- Upright bar of a swing latch that keeps thirteen steel wafer frames in an open-front cassette.
- Datum: the latch's vertical pivot axis. Sizes in mm.
- It joins two 304 stainless arms, inner faces 155 apart. Their tips are 3 wide, rounded about a point 45 from the axis.
- Shut, the arms point almost at the frames' centre. The round rims then lie about 47 from the axis, and the bar must stop just short of them.
- It swings 310° round the side plate's nose, whose corners reach 39.8 from the axis.
- Parked, it stands in a groove 8.5 wide and 5 deep, its mid-plane 3.2 below the plate's outer face.
- Mouth down, the frames weigh 56 N and meet the bar 38° from the sideways axis: 56/sin 38° = 91 N, spread over the middle 130. It must spring back; each mm of bow lets frames 1.6 further out.
- Cleanroom, DI water. 300 a year.

One slim bar has to hold every frame, yet pass the plate's nose and park inside the groove. A 3 × 5 flat wire set edge on to the frames puts its depth in the direction of the load.

With 91 N over the middle 130, the moment is 91/2 × (155/2 − 130/4) = 2,050 N·mm. Over 9.2 mm³ that is about 220 MPa. Soft 304 would yield at about that stress, so the wire is 301 spring stainless. It bows about 1.1; a 3 mm round wire would bow over 6.

The 5 depth extends mostly towards the pivot. The outer edge stands 46.5 from the axis, about 0.6 short of the rims, and the inner edge at 41.5 clears the nose by 1.7. At 3 thick the wire fits the parking groove without standing proud of the plate. Edges rounded to 1.4 give the rims no sharp corner to rub on.

Straight wire is sawn square to 155 and tumbled. The arms are TIG welded to its ends, where bending is least, and it is passivated afterwards.

CAD program (OpenSCAD, mm):

```openscad
// Latch rod. Upright, with the edge that meets the frames rounded about the z axis, half the wire's thickness out from it.
// This z axis runs through the centre of the arms' tips, 45 from the latch's pivot axis; +y points away from the pivot, and z = 0 is the lower arm's inner face.

$fn = 96;

LEDGE_Z = 166.5;
RAIL_H = 13.5;
ROD_T = 3;  // round-edged flat wire, which meets the frames edge on
ROD_W = 5;
ROD_R = 1.4;
LATCH_PRESS = 4.5;
DETENT_DEPTH = 2.5;
ROD_LOW = RAIL_H + DETENT_DEPTH;
ROD_HIGH = LEDGE_Z + LATCH_PRESS;

module rod() {
    linear_extrude(height = ROD_HIGH - ROD_LOW)
        translate([0, (ROD_T - ROD_W) / 2])
            offset(r = ROD_R)
                square([ROD_T - 2 * ROD_R, ROD_W - 2 * ROD_R], center = true);
}

rod();
```
